A flow switch proves that nitrogen, at up to 3 bar, is purging a wafer entrance. In this body a piston 9.92 mm across and 18 mm long is pushed 4 mm by the gas against a light spring, and its magnet works a reed switch. Depths count from the shoulder of the screwed-in inlet. The inlet has an M12 × 1 thread down to 10 mm, with a 12.7 mm collar and an O-ring 10 × 1.5 mm under the shoulder, and its nose stops the piston at 20 mm. The piston's far face moves from 38 to 42 mm; the last 2 mm of the piston at that end are only 9 mm across. The spring, 6.5 mm outside, stands on a seat at 56 mm. The reed switch, 19 × 6 × 5 mm, must lie close to the bore with its middle at 36 mm. The outlet is a male 1/4 face seal, in line. 100 a year.

The body has to guide a piston freely and let a magnet's field through, so it is 316L, which is hardly magnetic and suits clean gas.

The bore steps down in line: 10 mm for the piston, reamed to 41 mm, then 9.8 mm as drilled for the last 1 mm, which only the piston's 9 mm end enters, with its floor at 42 mm as the stop; 8 mm for the spring down to 56 mm; then 4.6 mm to the outlet. The inlet's ring enters a 12.8 mm seat by a 20° lead-in, 13.6 mm at the mouth, so its edge doesn't cut the ring.

I start from 25 mm square bar. It gives a flat side for the switch and flats for a spanner. A pocket 34 × 8 mm, 5.5 mm deep, brings the switch within 2 mm of the bore and leaves room for its leads and for setting it along.

Bore, thread and seat are turned in one chucking, then the outlet's end; the pocket is milled last.

The part in build123d (millimetres):

```python
"""Flow switch body. Square bar; its outlet is a face seal 1/4 male.

z counts from the outlet's sealing bead toward the inlet, whose shoulder lies on z = 86: a depth in the brief is 86 - z.
"""

import math
from collections import namedtuple
from build123d import *

X, Y, Z = Vector(1, 0, 0), Vector(0, 1, 0), Vector(0, 0, 1)
ON = (Align.CENTER, Align.CENTER, Align.MIN)
LEAD_IN = 0.5
FINE_REAM_STOCK = 0.2
RUN_OUT = 1
UNDERCUT_L, UNDERCUT_DEEP, TAP_LEAD = 2, 1.6, 1.5  # in pitches: the relief behind a male thread, and the plain bore under a tap
Thread = namedtuple("Thread", "d pitch")
FLARE, FLARE_ANGLE, FLARE_R = 0.4, 20, 0.2  # the lead-in of a ring's seat over a thread, ISO 3601-2: wider than the ring, with both edges rounded
RING_COLLAR_L = 1
REED_POCKET = (34, 8, 3.5)
BORE = 4.6
FACE_SEAL = Thread(14.29, 1.411)
BEAD = 7.85
MALE_NOSE = (12.2, 4.8)
MALE_HEX = (15.7, 22)
SMALL_GROOVE_W = 2
SMALL_GROOVE_DEEP = 1.2
FLOW_SQUARE = 25
FLOW_TOP = 86
FLOW_BORE = 10
FLOW_FLOOR = 44
FLOW_SPRING_ROOM = 8
FLOW_SPRING_Z = 30
FLOW_THREAD = Thread(12, 1)
FLOW_THREAD_L = 10
FLOW_REED_Z = 46
FLOW_REED_DEEP = 5.5
FLARE_L = FLARE / math.tan(math.radians(FLARE_ANGLE))
RING_SEAT_DEEP = RING_COLLAR_L + SMALL_GROOVE_W


def aim(at, way, side=None):
    """A place whose z points along way and whose x points to side."""
    way = Vector(way).normalized()
    side = side or (Y if abs(way.X) > 0.9 else X)
    return Location(Plane(at, x_dir=side - way * side.dot(way), z_dir=way))


def rod(d, z0, z1, *places, mode=Mode.ADD):
    with Locations(*[place * Pos(0, 0, z0) for place in places or [Pos()]]):
        Cylinder(d / 2, z1 - z0, align=ON, mode=mode)


def hole(d, z0, z1, *places):
    rod(d, z0, z1, *places, mode=Mode.SUBTRACT)


def prism(sketch, z0, z1, place=Pos(), mode=Mode.ADD):
    extrude(place * Pos(0, 0, z0) * sketch, z1 - z0, dir=Plane(place).z_dir, mode=mode)


def pocket(sketch, z0, z1, place=Pos()):
    prism(sketch, z0, z1, place, Mode.SUBTRACT)


def turned(*profile):
    """A closed profile of (diameter, z), turned about z."""
    with BuildSketch(Plane.XZ, mode=Mode.PRIVATE) as section:
        Polygon(*[(d / 2, z) for d, z in profile], align=None)
    revolve(section.sketch, Axis.Z)


def outline(*points):
    """A polygon; a third number rounds that corner."""
    with BuildSketch(mode=Mode.PRIVATE) as flat:
        Polygon(*[p[:2] for p in points], align=None)
        for p in points:
            if len(p) > 2:
                fillet(flat.vertices().sort_by_distance((*p[:2], 0))[0], p[2])
    return flat.sketch


def rounded(w, h, r, grow=0):
    with BuildSketch(mode=Mode.PRIVATE) as flat:
        RectangleRounded(w + 2 * grow, h + 2 * grow, r + grow)
    return flat.sketch


def screwed(thread, tip, shoulder):
    """The profile of a male thread, from its chamfered tip to the relief at its shoulder."""
    way = math.copysign(1, shoulder - tip)
    root, relief = thread.d - UNDERCUT_DEEP * thread.pitch, shoulder - way * UNDERCUT_L * thread.pitch
    return [(root, tip), (thread.d, tip + way * (thread.d - root) / 2), (thread.d, relief), (root, relief), (root, shoulder)]


def ring_seat(thread):
    """The counterbore for a small O-ring that lies in the relief of this thread."""
    return thread.d - UNDERCUT_DEEP * thread.pitch + 2 * SMALL_GROOVE_DEEP


def flared_seat(thread, mouth):
    """That counterbore with its lead-in, in a face that looks up at the height mouth."""
    r, floor, over = ring_seat(thread) / 2, mouth - RING_SEAT_DEEP, mouth + FLARE
    rim = r + 2 * FLARE
    section = outline((0, floor), (r, floor), (r, mouth - FLARE_L, FLARE_R), (r + FLARE, mouth, FLARE_R), (rim, mouth), (rim, over), (0, over))
    revolve(Plane.XZ * section, Axis.Z, mode=Mode.SUBTRACT)


def threaded_bore(thread, depth, place):
    """Flat at its floor, and tapped as deep as a tap goes."""
    hole(thread.d - thread.pitch, -depth, 0, place)
    hole(thread.d, TAP_LEAD * thread.pitch - depth, 0, place)


def bead(z=0, way=1):
    """The sealing bead of a face seal 1/4, with its top at z."""
    return [(BEAD - 1.4, z + way * 0.4), (BEAD - 0.4, z), (BEAD + 0.4, z), (BEAD + 1.4, z + way * 0.4)]


def male_nose():
    """The profile of a turned face seal 1/4 male, from the axis to the relief behind its thread."""
    return [(0, 0.4), *bead(), (MALE_NOSE[0], 0.4), MALE_NOSE, *screwed(FACE_SEAL, MALE_NOSE[1], MALE_HEX[0])[1:]]


FLOW_TAPPED = FLOW_THREAD_L + TAP_LEAD
FLOW_REED = aim((0, FLOW_SQUARE / 2, FLOW_REED_Z), Y, Z)

shoulder, mouth = MALE_HEX[0], Pos(0, 0, FLOW_TOP)
with BuildPart() as body:
    turned(*male_nose(), (0, shoulder))
    prism(rounded(FLOW_SQUARE, FLOW_SQUARE, LEAD_IN), shoulder, FLOW_TOP)
    hole(BORE, 0, FLOW_SPRING_Z)
    hole(FLOW_SPRING_ROOM, FLOW_SPRING_Z, FLOW_FLOOR)
    hole(FLOW_BORE - FINE_REAM_STOCK, FLOW_FLOOR, FLOW_TOP)
    hole(FLOW_BORE, FLOW_FLOOR + RUN_OUT, FLOW_TOP)
    threaded_bore(FLOW_THREAD, FLOW_TAPPED + TAP_LEAD, mouth)
    flared_seat(FLOW_THREAD, FLOW_TOP)
    pocket(rounded(*REED_POCKET), -FLOW_REED_DEEP, 0, FLOW_REED)  # for the reed switch

result = body.part
```
